- Holds a lamp shell below a carriage, between a camera and upright wafers. It also closes the shell's open back against stray light.
- Datum: the carriage's wafer-side edge (x 0), front (y 0) and underside (z 0); wafer rims at x -42, to be cleared by 0.5 mm.
- Carriage: keyway 8 mm wide, 2.3 deep, with M4 threads at (27, 41) and (50, 41).
- Shell: back on x -21.5, side on y 43.5, z -76 to 12. M3 threads in its side at x -33, z -68.5, -44.5, -20.5 and 3.5. Its window, 20 mm high about z -33.5, reaches y 40.8. LED tails need 1 mm behind its back at y 19.5, z -33.5 ± 13.3, 22.5 and 31.7.
- Four 0.7 mm leads run from (-21.5, 38.5, -5) to a channel above (14, 38.5).
- Load: 50 N towards y 0 at z -71.
- Isopropanol; 60 a year.

One piece of black acetal, milled, makes a beam under the carriage and an L-shaped holder for the shell. Black faces swallow stray light, and acetal stands isopropanol.

The beam is 13.5 x 13.3 mm. A push at the lamp's foot tips it about its edge, 7 mm from the screws: 50 x 71/7 = 507 N, shared by two screws. A key 7.95 mm wide and 2 mm high fixes the arm's direction, so the screws only have to clamp. 

A 4 mm flange lies along the shell's side, with two countersunk screws above the window and two below. Below the beam, the wall behind the shell is at most 6 mm thick. It is cut away over the window's 20 mm height as far as y 42, just past the shell's window. Six recesses, 1 mm deep, make room for the LED tails. The leads pass through a 4 mm bore and turn up into the carriage.

The part in OpenSCAD (millimetres):

```openscad
// Lamp arm.

$fn = 96;
eps = 0.01;

LIFT = 76;  // the carriage's underside over the lowest point of the lamp
LAMP_CHANNEL = [14, 38.5];
OPTIC_Z = -33.5;
LAMP_FRONT = -38;
LAMP_SPLIT = -21.5;
LAMP_NOSE = 12;
LAMP_FLANGE = 43.5;
LAMP_SIDE = 47.5;
LAMP_TOP = 12;
LAMP_BROW = 8;
LAMP_R = 2;
WINDOW = 20;
WINDOW_FLOOR = 42;
LAMP_BACK = [[-18.2, LAMP_NOSE], [-15.3, 30], [-19.5, LAMP_SIDE]];
LAMP_HEEL = [[-15, -58], [-20, -LIFT]];
BEAM_END = 57;
BEAM_Y = 34;
BEAM_T = 13.3;
BEAM_R = 8;
BEAM_ROOT = -8;
BEAM_SCREWS = [[27, 41], [50, 41]];
BEAM_WIRE = [LAMP_CHANNEL[0], LAMP_CHANNEL[1], -5];
KEY_W = 8;
KEY_H = 2;
KEY_PLAY = 0.05;
LAMP_SCREWS = [for (k = [0:3]) [-33, OPTIC_Z + 1 + 24 * (k - 1.5)]];
LED_FIRST = 13.3;  // from the window's middle to the nearest LED tails
LED_PITCH = 4.6;
TAIL_RELIEF = [4, 1];
TAIL_RELIEFS = [for (row = [0, 2, 4], side = [-1, 1])
    [19.5, OPTIC_Z + side * (LED_FIRST + row * LED_PITCH)]];  // in the arm, behind the outer LEDs
HEAD_3 = 5.6;  // DIN 963 countersunk head
CLEAR_3 = 3.4;
CLEAR_4 = 4.5;

function xy(c) = [c[0], c[1]];
function unit(v) = v / norm(v);

// The arc that rounds corner p between its neighbours a and b.
function rounded(a, p, b, r) =
    let (u = unit(a - p), v = unit(b - p),
         half = acos(u * v) / 2,
         centre = p + unit(u + v) * r / sin(half),
         from = p + u * r / tan(half) - centre,
         to = p + v * r / tan(half) - centre,
         sweep = 180 - 2 * half,
         n = max(2, ceil(sweep * $fn / 360)))
    [for (i = [0:n])
        centre + (from * sin(sweep * (1 - i / n)) + to * sin(sweep * i / n)) / sin(sweep)];

// A face from corners [x, y] or [x, y, radius].
module shape(corners) {
    n = len(corners);
    polygon([for (i = [0:n - 1])
        each len(corners[i]) == 3
            ? rounded(xy(corners[(i + n - 1) % n]), xy(corners[i]), xy(corners[(i + 1) % n]), corners[i][2])
            : [corners[i]]]);
}

module groove(points, width) {
    hull()
        for (p = points)
            translate(p) circle(d = width);
}

// A hole along +z, countersunk at 90 degrees to the diameter sink.
module hole(d, depth, sink = 0) {
    translate([0, 0, -eps])
        cylinder(d = d, h = depth + eps);
    if (sink > 0)
        translate([0, 0, -eps])
            cylinder(r1 = sink / 2 + eps, r2 = d / 2, h = (sink - d) / 2 + eps);
}

// Lamp and arm from the side: sloping brow, heel and the beam under the carriage.
module lamp_profile() {
    shape([[LAMP_FRONT, -LIFT, LAMP_R], LAMP_HEEL[1], LAMP_HEEL[0],
           [BEAM_END, LAMP_HEEL[0][1]], [BEAM_END, 0], [-0.5, 0], [-0.5, LAMP_TOP],
           [LAMP_SPLIT, LAMP_TOP], [LAMP_FRONT, LAMP_BROW, LAMP_R]]);
}

// Lamp and arm from above.
module arm_plan() {
    shape([[LAMP_FRONT, LAMP_NOSE], LAMP_BACK[0], [BEAM_ROOT, BEAM_Y, BEAM_R + 0.5],
           [BEAM_END, BEAM_Y, 1], [BEAM_END, LAMP_SIDE, 1], [LAMP_FRONT, LAMP_SIDE, LAMP_R]]);
}

// The free room behind the lamp, rounded under the beam and around the ridge:
// one straight cut for each tangent of the ridge's arc.
module behind_lamp() {
    ridge = LAMP_BACK[1];
    front = ridge - LAMP_BACK[0];
    rear = LAMP_BACK[2] - ridge;
    a0 = atan2(-front[0], front[1]);
    a1 = atan2(-rear[0], rear[1]);
    middle = (a0 + a1) / 2;
    centre = ridge - BEAM_R / cos((a1 - a0) / 2) * [cos(middle), sin(middle)];
    steps = 12;
    for (i = [0:steps])
        translate(centre)
            rotate(a0 + (a1 - a0) * i / steps)
                rotate([90, 0, 0])
                    linear_extrude(2 * BEAM_END, center = true)
                        shape([[BEAM_R, -2 * LIFT], [2 * BEAM_END, -2 * LIFT],
                               [2 * BEAM_END, -BEAM_T], [BEAM_R, -BEAM_T, BEAM_R]]);
}

module arm() {
    difference() {
        union() {
            intersection() {
                translate([0, 0, -LIFT - eps])
                    linear_extrude(LIFT + LAMP_TOP + 2 * eps) arm_plan();
                translate([0, LAMP_SIDE + eps, 0])
                    rotate([90, 0, 0])
                        linear_extrude(LAMP_SIDE + eps) lamp_profile();
            }
            // key on top of the beam
            translate([0, 0, -1])
                linear_extrude(KEY_H + 1) groove(BEAM_SCREWS, KEY_W - KEY_PLAY);
        }

        behind_lamp();

        // room for the lamp in front of the arm
        translate([LAMP_FRONT - eps, 0, -LIFT - eps])
            cube([LAMP_SPLIT - LAMP_FRONT + eps, LAMP_FLANGE, LIFT + LAMP_TOP + 2 * eps]);

        // window
        translate([LAMP_FRONT - eps, 0, OPTIC_Z - WINDOW / 2])
            cube([-LAMP_FRONT + eps, WINDOW_FLOOR, WINDOW]);

        // lamp screws
        for (p = LAMP_SCREWS)
            translate([p[0], LAMP_SIDE, p[1]])
                rotate([90, 0, 0])
                    hole(CLEAR_3, LAMP_SIDE - LAMP_FLANGE + eps, HEAD_3);

        for (p = TAIL_RELIEFS)
            translate([LAMP_SPLIT, p[0], p[1]])
                rotate([0, 90, 0])
                    hole(TAIL_RELIEF[0], TAIL_RELIEF[1]);

        // beam screws, with their heads sunk from below
        for (p = BEAM_SCREWS) {
            translate([p[0], p[1], KEY_H])
                rotate([180, 0, 0])
                    hole(CLEAR_4, KEY_H + BEAM_T + eps);
            translate([p[0], p[1], -BEAM_T])
                hole(8, 4.3);
        }

        // wire channel
        translate([LAMP_SPLIT, BEAM_WIRE[1], BEAM_WIRE[2]])
            rotate([0, 90, 0])
                hole(4, BEAM_WIRE[0] - LAMP_SPLIT);
        translate(LAMP_CHANNEL)
            rotate([180, 0, 0])
                hole(5, 7);
    }
}

arm();
```
